Behind a servo motor's rear bearing, a small generator stator and a sensor board need one holder that can be turned for timing and then locked; 4,000 are wanted a year. With the rear shield's back face as zero and rearward positive, the shield has a 40 mm bore, free back from -2.5, where the bearing's wave washer, 39 mm outside and 33 mm inside, needs a stop against its 85 N, and three clamps, 10 mm across on an 89 mm circle, that each grip a 2 mm edge. The stator stack, 65.9 mm outside, lies from 6.5 to 12.5, its coils reach forward to 2.5 at up to 59.1 mm across, and a 2 mm dowel at 9.5 must fix its angle to the board, which stands on 7 mm spacers from 13 with three M3 screws on a 72 mm circle; a 30 mm collar turns on the axis from 1 to 3.5.

Its main fits are round and concentric, so I turn it from 6061-T6 bar.

A nose of 39.96 mm, 2.5 mm long, centres the carrier in the shield's bore with 0.04 mm of play, so it still turns by hand. Its end face is the wave washer's stop, so its length sets the bearing's preload; the clamps hold the 85 N. The flange is 84 mm across and 2 mm thick: it reaches under the clamps' lips and stops 1 mm short of their screws.

The stack glues into a 66 mm bore against a step at 6.5. Ahead of the step the bore is 63 mm, which clears the coils by about 2 mm. The front opening of 34 mm clears the turning collar by 2 mm.

The wall round the stack is 6 mm thick, enough for three M3 threads on the board's circle. A radial 2 mm hole, reamed in a jig 60 degrees from the nearest thread, takes the dowel. Stack and board therefore keep their angle when the timing is set.

The model, in CadQuery:

```python
"""Tacho carrier."""

import cadquery as cq

LEAD_IN = 0.5
EDGE_BREAK = 0.3
SLIP = 0.04
PILOT_L = 5
SEAM_AT = 246
BACK_AT = SEAM_AT + PILOT_L
REAR_BEARING = (17, 40, 12, 24.4)  # 6203
REAR_BEARING_AT = 235
WAVE_AT = REAR_BEARING_AT + REAR_BEARING[2]
WAVE_GAP = 1.5
CARRIER_D, CARRIER_L, CARRIER_FLANGE_D, CARRIER_FLANGE_T, CARRIER_BORE, CARRIER_ROOM_D = 78, 13, 84, 2, 34, 63
TACHO_D = 66
TACHO_AT = 257.5
TACHO_L = 6
TACHO_PIN = (2, 8)
BOARD_CIRCLE = 72
BOARD_ANGLE = 60

CARRIER_NOSE, CARRIER_SEAT = WAVE_AT + WAVE_GAP - BACK_AT, TACHO_AT - BACK_AT
CARRIER_NOSE_R, CARRIER_PIN_Z = (REAR_BEARING[1] - SLIP) / 2, CARRIER_SEAT + TACHO_L / 2
CARRIER_NOSE_PROFILE = [(CARRIER_NOSE_R - EDGE_BREAK, CARRIER_NOSE), (CARRIER_NOSE_R, CARRIER_NOSE + EDGE_BREAK), (CARRIER_NOSE_R, 0)]
CARRIER_RIM_PROFILE = [(CARRIER_D / 2 - LEAD_IN, CARRIER_L), (CARRIER_D / 2, CARRIER_L - LEAD_IN), (CARRIER_D / 2, CARRIER_FLANGE_T),
                       (CARRIER_FLANGE_D / 2, CARRIER_FLANGE_T), (CARRIER_FLANGE_D / 2, 0)]
CARRIER_BORE_PROFILE = [(TACHO_D / 2 + LEAD_IN, CARRIER_L), (TACHO_D / 2, CARRIER_L - LEAD_IN), (TACHO_D / 2, CARRIER_SEAT),
                        (CARRIER_ROOM_D / 2, CARRIER_SEAT), (CARRIER_ROOM_D / 2, CARRIER_FLANGE_T),
                        (CARRIER_BORE / 2, CARRIER_FLANGE_T), (CARRIER_BORE / 2, CARRIER_NOSE)]

carrier = (
    cq.Workplane("XZ")
    .polyline(CARRIER_NOSE_PROFILE + CARRIER_RIM_PROFILE[::-1] + CARRIER_BORE_PROFILE)
    .close()
    .revolve(360, (0, 0, 0), (0, 1, 0))
    .copyWorkplane(cq.Workplane("XY", origin=(0, 0, CARRIER_L)))
    .polarArray(BOARD_CIRCLE / 2, BOARD_ANGLE, 360, 3)
    .hole(3)
    .copyWorkplane(cq.Workplane("YZ", origin=(0, 0, CARRIER_PIN_Z)))
    .circle(TACHO_PIN[0] / 2)
    .cutBlind(CARRIER_D)
)

result = carrier
```
